- Upper half of a robot's gearbox: holds the shafts' upper ends and clamps the motor. 200,000 a year.
- Datum: robot's centre on the floor, X forward, Y left; joint at Z 38.
- 2 mm shafts: output (72, 0), top at 47.3, turning; second (84.7, -6.5), turning, passes upward, lower bearing at Z 31; fixed pin (84.7, -21.5), top at 45.8; fixed pin (84.7, 6.5), entering from above to 42.8.
- Gears inside reach Z 42, with a radius of 12.4 round the second shaft.
- Above, gears on the second shaft and last pin start at Z 45; 6 mm recesses beneath them rise to 47.5. Belts pull each with 1.8 N at Z 49.8.
- Motor: 20.1 across, 15.1 over flats, 25 long, boss 6.1; axis at Z 38, pointing 225° from the third shaft, face 14 out; rear tabs need an opening.
- Case bosses: (60.2, 14), (103, -14), (52.7, -32), each with a 5 mm spigot 1 high and a 2 mm pilot.

Acetal lets the cover be its own bearing: greased steel runs in it without separate bushes. Moulding puts all four bores in one piece, so their spacing doesn't depend on assembly.

Both turning shafts get 2.2 mm bores, 4.8 mm long. The belt loads the second one with 1.8 x (49.8 - 31) / (44.9 - 31) = 2.4 N, or 2.4 / (2 x 4.8) = 0.25 MPa. The fixed pin at the third place has a 2.1 mm blind bore. The last pin is pressed into 1.97 mm.

Under the two outer gears the bosses stand up to 47.3 mm inside the recesses, which gives that bearing length without raising the belts. The roof's outside is at 44.5 mm, 0.5 mm under the gears.

The wall is 1.5 mm thick and follows the gears. A hood closes on the motor's flat, and a half bore round its boss centres it. Three ears drop over the case's spigots, with 0.1 mm of play, before the screws go in.

The model, in build123d:

```python
"""Gearbox cover."""

import math
from build123d import *

WALL = 1.6
DRAFT = 1
LEAD_IN = 0.3
SHAFT_D = 2
RUN_BORE = 2.2
PRESS_BORE = 1.97
BOSS_D = 5.5
SCREW_HOLE = 2.9
EAR_D = 7
BODY_R = 118
PLAY = 0.2
TURRET_X = 72
MODULE = 0.5
PINION_TEETH = 12
SECOND_TEETH = 48
OUTPUT_TEETH = 45
TAKE_OFF_TEETH = 26
GEAR_Z = 38  # the motor's axis, and the joint of the gearbox's halves
GEAR_ROOM_R = 13.3
GEAR_ROOM_H = 7.6
GEAR_ROOF = 43
GEAR_WALL = 1.5
GEAR_TOP = 42
MOTOR_ANGLE, MOTOR_FACE = 225, 14
TAKE_OFF_SEAT = 47.3
DRIVE_MOTOR_D = 20.1
DRIVE_MOTOR_FLATS = 15.1
DRIVE_MOTOR_L = 25
DRIVE_MOTOR_TAB = 6.6
MOTOR_BOSS_D = 6.1
MOTOR_BOSS_H = 1.6


def tan(degrees):
    return math.tan(math.radians(degrees))


def polar(radius, degrees, centre=(0, 0)):
    return centre[0] + radius * math.cos(math.radians(degrees)), centre[1] + radius * math.sin(math.radians(degrees))


TURRET = (TURRET_X, 0)
TAKE_OFF_Y = MODULE * TAKE_OFF_TEETH / 2
SECOND_AT = (TURRET_X + math.sqrt((MODULE * (PINION_TEETH + OUTPUT_TEETH) / 2) ** 2 - TAKE_OFF_Y**2), -TAKE_OFF_Y)
FIRST_AT = (SECOND_AT[0], SECOND_AT[1] - MODULE * (PINION_TEETH + SECOND_TEETH) / 2)
TWIN_AT = (SECOND_AT[0], TAKE_OFF_Y)
MOTOR_BAY = Location((*FIRST_AT, 0), MOTOR_ANGLE)  # x runs from the first gear back along the motor
GEARBOX_SCREWS = [(polar(18.3, 130, TURRET), 130), (polar(18.3, 0, (FIRST_AT[0], -14)), 0), (polar(15.2, MOTOR_ANGLE - 90, polar(30, MOTOR_ANGLE, FIRST_AT)), MOTOR_ANGLE - 90)]
MOTOR_REAR = MOTOR_FACE + DRIVE_MOTOR_L + PLAY
CUT = Mode.SUBTRACT


def slab(length, width, at=(0, 0), radius=0, turn=0):
    """A rectangle, with round corners if a radius is given."""
    with BuildSketch() as sketch:
        with Locations(at):
            if radius:
                RectangleRounded(length, width, radius, rotation=turn)
            else:
                Rectangle(length, width, rotation=turn)
    return sketch.sketch


def drafted(sketch, root, tip, draft=DRAFT, mode=Mode.ADD):
    """Extrudes a sketch from the height root to the height tip, narrowing by the draft."""
    with BuildPart() as block:
        extrude(sketch, abs(tip - root), dir=(0, 0, 1), taper=draft)
    add((block.part if tip > root else block.part.mirror(Plane.XY)).moved(Pos(0, 0, root)), mode=mode)


def turned(profile, at=(0, 0), rounds=(), mode=Mode.ADD):
    """Revolves a profile of (radius, z) about a vertical axis; rounds lists (corner, radius)."""
    with BuildSketch(Plane.XZ) as section:
        Polygon(*profile, align=None)
        for corner, radius in rounds:
            fillet(section.vertices().sort_by_distance((*profile[corner], 0))[0], radius)
    with BuildPart() as ring:
        revolve(section.sketch, Axis.Z)
    add(ring.part.moved(Pos(*at)), mode=mode)


def post(at, d, root, tip, draft=DRAFT, mode=Mode.ADD):
    """A round boss or cored hole, d across at its tip and wider toward its root."""
    turned([(0, root), (d / 2 + abs(tip - root) * tan(draft), root), (d / 2, tip), (0, tip)], at, mode=mode)


def bore(at, d, mouth, end, through=False):
    """A straight hole with a lead-in at its mouth, and at its far end too if it goes through."""
    step, r = math.copysign(LEAD_IN, end - mouth), d / 2
    far = [(r, end - step), (r + LEAD_IN, end)] if through else [(r, end)]
    turned([(0, mouth), (r + LEAD_IN, mouth), (r, mouth + step), *far, (0, end)], at, mode=CUT)


def ear(at, outward, reach, d=EAR_D):
    """Outline of a screw ear that reaches back to its wall."""
    with BuildSketch() as sketch:
        with Locations(at):
            Circle(d / 2)
        add(slab(reach, d, polar(-reach / 2, outward, at), turn=outward))
    return sketch.sketch


def bay_outline(x0, x1, half):
    return slab(x1 - x0, 2 * half, ((x0 + x1) / 2, 0)).moved(MOTOR_BAY)


def gear_outline(grow, end):
    with BuildSketch() as sketch:
        Polygon(TURRET, FIRST_AT, SECOND_AT, align=None)
        offset(amount=GEAR_ROOM_R + grow)
        add(bay_outline(end, BODY_R, GEAR_ROOM_R), mode=CUT)
        add(bay_outline(0, end, DRIVE_MOTOR_D / 2 + 0.1 + grow))
    return sketch.sketch


def motor_hood(grow):
    return bay_outline(MOTOR_FACE - PLAY - grow, MOTOR_REAR + grow, DRIVE_MOTOR_D / 2 + 0.1 + grow)


def motor_window(way, mode):
    """The opening for the motor's rear bearing and its tabs."""
    drafted(bay_outline(MOTOR_REAR - 1, MOTOR_REAR + 3, DRIVE_MOTOR_TAB + 1.4), GEAR_Z, GEAR_Z + way * 3.3, 3, mode)


def gearbox_half(way):
    """The lower (way -1) or upper (way 1) cup, with the cradle of a size 130 motor."""
    with BuildPart() as half:
        inside = GEAR_ROOF if way > 0 else GEAR_Z - GEAR_ROOM_H
        drafted(gear_outline(GEAR_WALL, MOTOR_REAR + GEAR_WALL), GEAR_Z, inside + way * GEAR_WALL)
        if way > 0:
            drafted(motor_hood(GEAR_WALL - 0.15), inside, GEAR_Z + GEAR_ROOM_H + GEAR_WALL)
        drafted(gear_outline(0, MOTOR_FACE - MOTOR_BOSS_H), GEAR_Z, inside, mode=CUT)
        drafted(motor_hood(0), GEAR_Z, GEAR_Z + way * DRIVE_MOTOR_FLATS / 2, mode=CUT)
        motor_window(way, CUT)
        with Locations(MOTOR_BAY * Pos(MOTOR_FACE - 1, 0, GEAR_Z)):
            Cylinder(MOTOR_BOSS_D / 2 + 0.05, 3, rotation=(0, 90, 0), mode=CUT)
    return half.part


with BuildPart() as cover:
    add(gearbox_half(1))
    bosses, seat = GEAR_TOP + 0.5, TAKE_OFF_SEAT
    for at in (TURRET, FIRST_AT, SECOND_AT, TWIN_AT):
        post(at, 4.8, GEAR_ROOF, bosses)
        post(at, 5, GEAR_ROOF + GEAR_WALL, seat)
    bore(TURRET, RUN_BORE, bosses, seat)
    bore(FIRST_AT, SHAFT_D + 0.1, bosses, seat - 1.2)
    bore(SECOND_AT, RUN_BORE, bosses, seat)
    bore(TWIN_AT, PRESS_BORE, seat, bosses)
    for at, outward in GEARBOX_SCREWS:
        drafted(ear(at, outward, 4.6, EAR_D + 1), GEAR_Z, GEAR_Z + 1 + WALL, 0)
        post(at, BOSS_D - 0.4, GEAR_Z, GEAR_Z + 1, 3, CUT)
        bore(at, SCREW_HOLE, GEAR_Z + 1 + WALL, GEAR_Z + 1)

result = cover.part
```
